- Turns the clamp screw that locks a rotary table, by hand.
- The screw's hub is 18 mm across. A cross hole 10 mm in diameter enters from one side and ends 5.5 mm past the hub's axis. An M5 set screw comes down the hub's axis into this hole.
- The screw needs 7.5 N m, and the hand gives at most 150 N.
- The work face lies 13 mm above the hole's axis, and nothing may rise above it.
- The lever must not work loose or pull out.
- Coolant, chips, gloves.
- 800 a year.

At 150 N the lever needs at least 50 mm of reach. I put the ball's centre at 57 mm, which gives 8.6 N m. The ball is 17 mm across, good to push with a gloved palm, and stays 4.5 mm below the work face.

The shank is 9.96 mm, a sliding fit in the hub's hole. Where it leaves the hub, 48 mm from the ball's centre, it carries 7.2 N m, about 74 MPa. Free-cutting steel is ample.

The tail goes 4.5 mm past the hub's axis, 1 mm short of the hole's end. Around that axis I turn a waist 5 mm wide and 0.5 mm deep. The set screw bears in it, and the waist's shoulders keep the lever from pulling out even if the screw eases a little. Since the waist goes all round, the lever can be fitted at any angle.

The model, in CadQuery:

```python
"""Clamp lever."""

import cadquery as cq

PLAY = 0.04
EDGE = 0.5
CLAMP_LEVER = dict(d=10, ball=17, reach=57)
LEVER_TAIL, WAIST_W, WAIST_DEPTH = 4.5, 5, 0.5  # a set screw in the head bears in the lever's waist

d, ball, reach = CLAMP_LEVER["d"], CLAMP_LEVER["ball"], CLAMP_LEVER["reach"]
shank = d - PLAY
neck = reach - (ball**2 - shank**2) ** 0.5 / 2

lever = (
    cq.Workplane("XZ")
    .moveTo(0, -LEVER_TAIL)
    .lineTo(shank / 2 - EDGE, -LEVER_TAIL)
    .lineTo(shank / 2, -LEVER_TAIL + EDGE)
    .lineTo(shank / 2, neck)
    .threePointArc((ball / 2, reach), (0, reach + ball / 2))
    .close()
    .revolve(360, (0, 0), (0, 1))
)

waist = (
    cq.Workplane("XY", origin=(0, 0, -WAIST_W / 2))
    .circle(d / 2 + 1)
    .circle(d / 2 - WAIST_DEPTH)
    .extrude(WAIST_W)
)

result = lever.cut(waist)
```
